Design the upper housing of a 40 × 20 mm servo. It closes the gear room, holds the upper shaft ends and mounts the servo. Heights are from the servo's base, x from its centre.

- Sits on a metal case at 24, corner radius 1.5, over an O-ring of 0.5 mm cord, which lies round the case's 37.9 × 17.9 mouth (corner radius 1.55).
- Output at x = 10: ball bearing 13 × 3.5 mm from height 35.95, loaded with 345 N. A 6 mm shaft leaves through an O-ring of 0.8 mm cord. The horn turns just above 41.
- Bushes 4 mm across, 2.4 long: at x = -1.2 from 35.6, where a 2 mm shaft ends at 38.8, and x = -10.2 from 35.85.
- Wheels reach 35.5, the pinion at x = -10.2 reaches 35.75, and the output's hub, 6.6 mm across, 35.8; the largest wheel is 17.3 mm across, at x = 10.
- Tray face at 29.8, with 4.5 mm rubber bushes on 49.5 × 10.
- Four 1.7 mm screws rise to 30.8 at x = ±17.4, y = ±7.4. Two 1.4 mm screws go down at x = 3.6, y = ±7.55 to pull up the gear plate, whose top is at 24. The plate's rim, 37.8 × 17.8 outside, rises to 25.5 within this cover and locates it; it is open for 4 mm at each of these two screws, and round the four long ones the plate is stepped down to 23.4.

It must survive mud and a dunk. 20,000 a year.

This cover combines ears, bearing seats and screw posts, which at 20,000 a year calls for a mould. PA6-GF30 gives the seats stiffness. The mould parts at the ears' flat underside, from where the outside narrows both ways.

The bearing sits in a 12.96 mm seat, a 0.04 press, with a 1.4 mm wall. Its load spreads to 345/(13 × 3.5) = 7.6 MPa. The bush seats are 3.96 mm. Ribs 1 mm thick tie these bosses to the walls, and the roof between them is cored out.

Above the bearing, a 7.3 mm gland squeezes the O-ring on the shaft. The hole beyond it is 6.3 mm.

Corner posts take the long screws in 1.4 mm holes that narrow with draft. Pillars beside the two top screws give the gear plate something to be drawn against.

The ears are 2.6 mm thick, and their holes open to the tips by 2.8 mm slots for the rubber bushes. Small glands under the top screws' heads take O-rings.

The part in CadQuery (millimetres):

```python
"""Top cover. The deck is the gear plate, and the middle case is the metal case."""

import math
import cadquery as cq

LENGTH, WIDTH, HEIGHT, CORNER_R = 40, 20, 41, 1.5
CASE_Z1 = 24
DRAFT, CORE_DRAFT = 1, 0.6
FIT = 0.05  # a side, round the posts' feet in the mouth of the case
LEAD_IN = 0.3
ROOT_R = 0.3  # inside corners of the mouldings
OUTPUT_X, CENTRE_X = 10, -1.2
SCREW_X, SCREW_Y = 17.4, 7.4  # long screws, which pass inside the case seals
SCREW_PILOT = 1.35
TOP_SCREW_X, TOP_SCREW_Y = 3.6, 7.55
SIDES = (1, -1)
CORNERS = [(i * SCREW_X, j * SCREW_Y) for i in SIDES for j in SIDES]
TOP_SCREWS = [(TOP_SCREW_X, j * TOP_SCREW_Y) for j in SIDES]
GEAR_MODULE = 0.3
SMALL_PINION_TEETH, LARGE_WHEEL_TEETH = 10, 50  # first and third stage
MOTOR_X = CENTRE_X - GEAR_MODULE * (SMALL_PINION_TEETH + LARGE_WHEEL_TEETH) / 2
PIN_D = 2
END_PLAY, FACE_GAP = 0.1, 0.45  # the float of each gear either way, and the room between wheels that overlap
FIRST_FACE, SECOND_FACE, THIRD_FACE, OUTPUT_FACE = 1.1, 1.4, 2.3, 4.3  # of the wheels
BUSH_H = 2.4
BUSH_SEAT = 3.96
LOWER_BUSH_Z = 22.6
FIRST_Z = LOWER_BUSH_Z + BUSH_H + END_PLAY / 2
SECOND_Z = FIRST_Z + FIRST_FACE + FACE_GAP
OUTPUT_Z = SECOND_Z + SECOND_FACE + FACE_GAP
GEAR_TOP = OUTPUT_Z + OUTPUT_FACE + FACE_GAP + THIRD_FACE
UPPER_BUSH_Z = GEAR_TOP + END_PLAY
BOSS_Z = UPPER_BUSH_Z + 0.25  # underside of the cover's bosses, and of the bush at MOTOR_X
CENTRE_PIN_Z, CENTRE_PIN_L = 22.8, 16
UPPER_BEARING_D, UPPER_BEARING_W = 13, 3.5
UPPER_BEARING_Z = GEAR_TOP + FACE_GAP
BEARING_PRESS = 0.04
SHOULDER_Z, CEILING_Z, POCKET_Z = 38, 36.8, 38.2
EAR_Z, EAR_T, EAR_SPAN, EAR_W = 29.8, 2.6, 54.4, 19
MOUNT_X, MOUNT_Y, MOUNT_D, MOUNT_SLOT = 49.5, 10, 4.5, 2.8  # standard servo mounting
GUSSET_L, GUSSET_H, GUSSET_W = 3.8, 2.3, 1.7
HOUSING_R, HOUSING_Z, HOUSING_SLOPE = 8.7, 39.2, 8  # raised gear housing
BOSS_STEPS = ((8, 39.6), (7.1, 40.3), (6.1, HEIGHT))  # radius and top of each step
PAD_D, PAD_Z, SHAFT_HOLE = 5.7, 40, 6.3
LABEL_X = -10.2
LABEL_L = 10.4
LABEL_W = 13.8
LABEL_R = 1
FRAME_L, FRAME_Z, LABEL_Z, LABEL_GAP = 12.8, 39.7, 39.5, 0.2
TOP_SCREW_SEAT = 3.4
TOP_SCREW_HOLE = 1.6
FOOT_BLEND, EAR_BLEND, EAR_EDGE = 0.45, 0.5, 0.2  # round the gear housing; at the ears' roots; on their edges
POST_R, POST_Z, POST_HOLE_Z = 1.5, 23.4, 34  # corner posts: they take the long screws, and their feet back the seal
BUSH_BOSS_D, BEARING_WALL = 6.4, 1.4
POCKET_X0, POCKET_X1, POCKET_W, RIB_T = -15.4, 0.4, 13, 1  # cored-out roof
PILLAR_W, PILLAR_Y, PILLAR_GROOVE = 3.6, 7.85, 1.9  # the top screws clamp the deck against these
TOP_GLAND_D = 2.4
TOP_GLAND_H = 0.3
SHAFT_GLAND_D = 7.3
SHAFT_GLAND_H = 0.95
REBATE_WALL = 1.05
REBATE_L, REBATE_W = LENGTH - 2 * REBATE_WALL, WIDTH - 2 * REBATE_WALL
REBATE_R = REBATE_W / 2 - SCREW_Y
SPIGOT_L, SPIGOT_W, SPIGOT_R = REBATE_L - 2 * FIT, REBATE_W - 2 * FIT, REBATE_R - FIT


def level(z, x=0):
    return cq.Workplane("XY", origin=(x, 0, z))


def rounded_rect(length, width, r, points=((0, 0),)):
    return cq.Sketch().push(points).rect(length, width).reset().vertices().fillet(r).reset()


def spigot_outline():
    """What fits a rebate of the middle case. It runs outside the long screws, and backs the seal all round."""
    return rounded_rect(SPIGOT_L, SPIGOT_W, SPIGOT_R)


def post_outline():
    points = [(x + math.copysign(1, x), y + math.copysign(1, y)) for x, y in CORNERS]
    return rounded_rect(2 + 2 * POST_R, 2 + 2 * POST_R, POST_R, points)


def lead_in(x, y, z, d, way=1, size=LEAD_IN):
    """Chamfer at the mouth of a bore that runs up (way 1) or down (way -1) from z."""
    return cq.Solid.makeCone(d / 2 + size, d / 2 - 0.1, size + 0.1, cq.Vector(x, y, z), cq.Vector(0, 0, way))


def drafted_pin(x, y, z0, z1, d):
    """The room that a core pin leaves: d across at z0, and narrowing toward z1."""
    tip_r = d / 2 - abs(z1 - z0) * math.tan(math.radians(CORE_DRAFT))
    return cq.Solid.makeCone(d / 2, tip_r, abs(z1 - z0), cq.Vector(x, y, z0), cq.Vector(0, 0, z1 - z0))


def top_cover_skin():
    housing = (  # rises over the gears, round the output
        level(SHOULDER_Z)
        .moveTo(LABEL_X, -HOUSING_R)
        .lineTo(OUTPUT_X, -HOUSING_R)
        .threePointArc((OUTPUT_X + HOUSING_R, 0), (OUTPUT_X, HOUSING_R))
        .lineTo(LABEL_X, HOUSING_R)
        .close()
        .extrude(HOUSING_Z - SHOULDER_Z, taper=HOUSING_SLOPE)
        .faces(">Z")
        .edges("not <X")
        .fillet(0.9)
    )
    frame = (  # holds the label
        level(SHOULDER_Z, LABEL_X)
        .placeSketch(rounded_rect(FRAME_L, 2 * HOUSING_R, 1.3))
        .extrude(FRAME_Z - SHOULDER_Z, taper=HOUSING_SLOPE)
        .faces(">Z")
        .edges()
        .fillet(0.6)
    )

    gusset_face = (
        cq.Sketch()
        .trapezoid(GUSSET_W + 0.6, 2 * GUSSET_H, 90 - 5)
        .vertices(">Y")
        .fillet(GUSSET_W / 2 - 0.1)
        .reset()
        .faces()
        .val()
        .moved(cq.Plane.named("YZ", (LENGTH / 2 - 0.5, 0, EAR_Z + EAR_T)).location)
    )
    slope = cq.Vector(GUSSET_L + 0.5, 0, -GUSSET_H).normalized() * (2 * GUSSET_L)
    gusset = (
        cq.Workplane(obj=cq.Solid.extrudeLinear(gusset_face, slope))
        .cut(cq.Workplane("XY").box(2 * EAR_SPAN, EAR_W, EAR_Z + EAR_T / 2, centered=(True, True, False)))
        .mirror("YZ", union=True)
    )

    mounts = (  # mounting holes, open to the tips for rubber bushes
        level(EAR_Z)
        .rarray(MOUNT_X, MOUNT_Y, 2, 2)
        .circle(MOUNT_D / 2)
        .extrude(EAR_T)
        .rarray(EAR_SPAN, MOUNT_Y, 2, 2)
        .rect(EAR_SPAN - MOUNT_X, MOUNT_SLOT)
        .extrude(EAR_T)
    )
    ears = (
        level(EAR_Z)
        .placeSketch(rounded_rect(EAR_SPAN, EAR_W, 0.4))
        .extrude(EAR_T, taper=DRAFT)
        .cut(mounts)
        .edges()
        .filter(
            lambda e: abs(e.Center().x) > MOUNT_X / 2 + 1
            and abs(e.Length() - EAR_T) < 0.01
            and abs(e.Center().y) < EAR_W / 2 - 1
        )
        .fillet(0.25)
        .faces(">Z")
        .edges()
        .fillet(EAR_EDGE)
    )

    swell = (EAR_Z - CASE_Z1) * math.tan(math.radians(CORE_DRAFT))  # the skirt ends flush with the aluminium
    skirt = (
        level(CASE_Z1)
        .placeSketch(rounded_rect(LENGTH, WIDTH, CORNER_R))
        .extrude(EAR_Z - CASE_Z1, taper=-CORE_DRAFT)
    )
    ear_roots = cq.Plane.named("XZ", (0, 0, EAR_Z + EAR_T))
    blends = (  # blends at the ears' roots
        cq.Workplane(ear_roots)
        .rect(LENGTH + 2 * EAR_BLEND, 2 * EAR_BLEND)
        .extrude(WIDTH / 2 - CORNER_R, both=True)
        .cut(
            cq.Workplane(ear_roots)
            .pushPoints([(side * (LENGTH / 2 + EAR_BLEND), EAR_BLEND) for side in SIDES])
            .circle(EAR_BLEND)
            .extrude(WIDTH / 2, both=True)
        )
    )
    skin = (
        level(EAR_Z)
        .placeSketch(rounded_rect(LENGTH + 2 * swell, WIDTH + 2 * swell, CORNER_R + swell))
        .extrude(SHOULDER_Z - EAR_Z, taper=DRAFT)
        .faces(">Z")
        .edges()
        .fillet(0.5)
        .union(skirt)
        .union(blends)
        .union(ears)
        .union(gusset)
        .union(housing)
        .union(frame)
    )
    shoulder = skin.faces("|Z").filter(lambda f: abs(f.Center().z - SHOULDER_Z) < 0.01).val()
    skin = skin.newObject(shoulder.innerWires()[0].Edges()).fillet(FOOT_BLEND)

    foot = SHOULDER_Z
    for radius, top in BOSS_STEPS:
        step = (
            level(foot, OUTPUT_X)
            .circle(radius + (top - foot) * math.tan(math.radians(HOUSING_SLOPE)) / 2)
            .extrude(top - foot, taper=HOUSING_SLOPE)
            .faces(">Z")
            .edges()
            .fillet(0.25)
        )
        skin = skin.union(step)
        foot = top

    pad = (  # pad over the centre shaft
        level(SHOULDER_Z, CENTRE_X)
        .circle(PAD_D / 2 + 0.15)
        .extrude(PAD_Z - SHOULDER_Z, taper=5)
        .faces(">Z")
        .edges()
        .fillet(0.2)
    )
    label = (
        level(LABEL_Z, LABEL_X)
        .placeSketch(rounded_rect(LABEL_L + 2 * LABEL_GAP, LABEL_W + 2 * LABEL_GAP, LABEL_R + LABEL_GAP))
        .extrude(1)
    )
    skin = skin.union(pad).cut(label)
    for x, y in TOP_SCREWS:
        skin = skin.cut(drafted_pin(x, y, HEIGHT, SHOULDER_Z, TOP_SCREW_SEAT))
    return skin


def top_cover_room():
    """The gear room, with the posts and bosses that stand in it"""
    pocket = (
        level(CEILING_Z, (POCKET_X0 + POCKET_X1) / 2)
        .placeSketch(rounded_rect(POCKET_X1 - POCKET_X0, POCKET_W, 1.5))
        .extrude(POCKET_Z - CEILING_Z, taper=5)
        .faces(">Z")
        .edges()
        .fillet(ROOT_R)
    )
    # corner posts; the deck is drawn up against them and the pillars
    posts = level(CASE_Z1).placeSketch(post_outline()).extrude(CEILING_Z - CASE_Z1, taper=-CORE_DRAFT)
    pillars = (  # pillars beside the top screws
        level(CASE_Z1)
        .placeSketch(
            rounded_rect(PILLAR_W, 2, ROOT_R, [(x, math.copysign(PILLAR_Y + 1, y)) for x, y in TOP_SCREWS])
        )
        .extrude(CEILING_Z - CASE_Z1, taper=-CORE_DRAFT)
    )
    boss_h = POCKET_Z - BOSS_Z
    bosses = (  # bosses of the bushes and the bearing, tied by ribs
        level(BOSS_Z)
        .rect(LENGTH, RIB_T)
        .extrude(boss_h)
        .pushPoints([(CENTRE_X, 0), (MOTOR_X, 0)])
        .rect(RIB_T, WIDTH)
        .extrude(boss_h)
        .pushPoints([(CENTRE_X, 0), (MOTOR_X, 0)])
        .circle(BUSH_BOSS_D / 2)
        .extrude(boss_h)
        .pushPoints([(OUTPUT_X, 0)])
        .circle(UPPER_BEARING_D / 2 + BEARING_WALL)
        .extrude(boss_h)
    )
    room = (
        level(CASE_Z1)
        .placeSketch(rounded_rect(REBATE_L, REBATE_W, REBATE_R))
        .extrude(CEILING_Z - CASE_Z1, taper=CORE_DRAFT)
        .faces(">Z")
        .edges()
        .fillet(ROOT_R)
        .union(pocket)
        .cut(posts)
        .cut(pillars)
        .cut(bosses)
    )
    for x, y in TOP_SCREWS:
        room = room.union(drafted_pin(x, y, CASE_Z1, CEILING_Z, PILLAR_GROOVE))

    seat, seat_h = UPPER_BEARING_D - BEARING_PRESS, UPPER_BEARING_Z + UPPER_BEARING_W - BOSS_Z
    bores = (
        (MOTOR_X, BUSH_SEAT / 2, BUSH_H),
        # bush seat, and room for the shaft's end
        (CENTRE_X, BUSH_SEAT / 2, UPPER_BUSH_Z + BUSH_H - BOSS_Z),
        (CENTRE_X, PIN_D / 2 + 0.2, CENTRE_PIN_Z + CENTRE_PIN_L + 0.3 - BOSS_Z),
        # bearing seat, relief over the inner ring, and the shaft seal's gland
        (OUTPUT_X, seat / 2, seat_h),
        (OUTPUT_X, seat / 2 - 1, seat_h + 0.15),
        (OUTPUT_X, SHAFT_GLAND_D / 2, seat_h + SHAFT_GLAND_H),
    )
    for x, r, h in bores:
        room = room.union(level(BOSS_Z, x).circle(r).extrude(h))
    for x, d in ((CENTRE_X, BUSH_SEAT), (MOTOR_X, BUSH_SEAT), (OUTPUT_X, seat)):
        room = room.union(lead_in(x, 0, BOSS_Z, d))
    for x, y in CORNERS:
        room = room.union(drafted_pin(x, y, POST_Z, POST_HOLE_Z, SCREW_PILOT + 0.05))
        room = room.union(lead_in(x, y, POST_Z, SCREW_PILOT))
    return room


# the posts' feet are the corners of the spigot, of which the deck gives the sides
feet = (
    level(CASE_Z1)
    .placeSketch(post_outline())
    .extrude(POST_Z - CASE_Z1, taper=5)
    .intersect(level(CASE_Z1).placeSketch(spigot_outline()).extrude(POST_Z - CASE_Z1, taper=5))
)

cover = (
    top_cover_skin()
    .union(feet)
    .cut(top_cover_room())
    .copyWorkplane(level(HEIGHT))
    .pushPoints([(OUTPUT_X, 0)])
    .hole(SHAFT_HOLE, HEIGHT - SHOULDER_Z)
    .copyWorkplane(level(SHOULDER_Z))
    .pushPoints(TOP_SCREWS)
    .cboreHole(TOP_SCREW_HOLE, TOP_GLAND_D, TOP_GLAND_H, SHOULDER_Z - CEILING_Z)
)

result = cover
```
